Four feet hold a light sheet cover, under 4 kg, on a robot's deck, and I want one part for all four places. That makes 240 a year.

Each stands inside a vertical sheet of 2 mm aluminium. Use that sheet's inner face as x = 0, and the deck as z = 0. The deck has an M4 thread at x = -15, with its screw driven from above. At two of the places the sheet has four holes of 4.3 at y = ±28, z = 27 and y = ±15, z = 12. At the other two it is plain, and can be welded. At the first two places a ceiling sheet at z = 38 reaches in to x = -2. The cover must be shifted a little on assembly until the gap round it is even.

An angle of 2 mm aluminium does this job: laser-cut, then folded once. It is the same alloy and thickness as the cover, so it can be welded to it as well as riveted.

The foot is 24 deep and has a hole of 5 for the M4 screw. That gives 0.5 mm of play each way, enough to set the cover true. The leg is 36 high, 2 mm short of the ceiling.

The tab is 70 wide, so that the outer rivet holes at y = ±28 keep about 5 mm of metal to the edge. All four rivet holes are cut in every tab. The two welded ones don't need them, but a single part is simpler to order than two. The inside radius is 3, and the lower rivets at z = 12 stay above the bend.

CAD program (CadQuery, mm):

```python
"""Waist tab."""

import cadquery as cq

SIDES = (1, -1)  # left, right
TAB_PLAY_D = 5  # lets a cover be set true on its M4 screws
WAIST_T = 2
SLOT_BEND = 3
RIVET_HOLE = 4.3
WAIST_TAB = (70, 24, 36)
WAIST_TAB_HOLE = 15
TAB_RIVETS = [(s * y, z) for y, z in ((28, 27), (15, 12)) for s in SIDES]

wide, foot, leg = WAIST_TAB
bend = SLOT_BEND + WAIST_T

tab = (
    cq.Workplane("XZ")
    .moveTo(-foot, 0)
    .lineTo(-bend, 0)
    .tangentArcPoint((0, bend), relative=False)
    .lineTo(0, leg)
    .lineTo(-WAIST_T, leg)
    .lineTo(-WAIST_T, bend)
    .tangentArcPoint((-bend, WAIST_T), relative=False)
    .lineTo(-foot, WAIST_T)
    .close()
    .extrude(wide / 2, both=True)
)
tab = tab.cut(
    cq.Workplane("XY")
    .moveTo(-WAIST_TAB_HOLE, 0)
    .circle(TAB_PLAY_D / 2)
    .extrude(WAIST_T)
)
tab = tab.cut(
    cq.Workplane("YZ")
    .workplane(offset=-WAIST_T)
    .pushPoints(TAB_RIVETS)
    .circle(RIVET_HOLE / 2)
    .extrude(WAIST_T)
)

result = tab
```
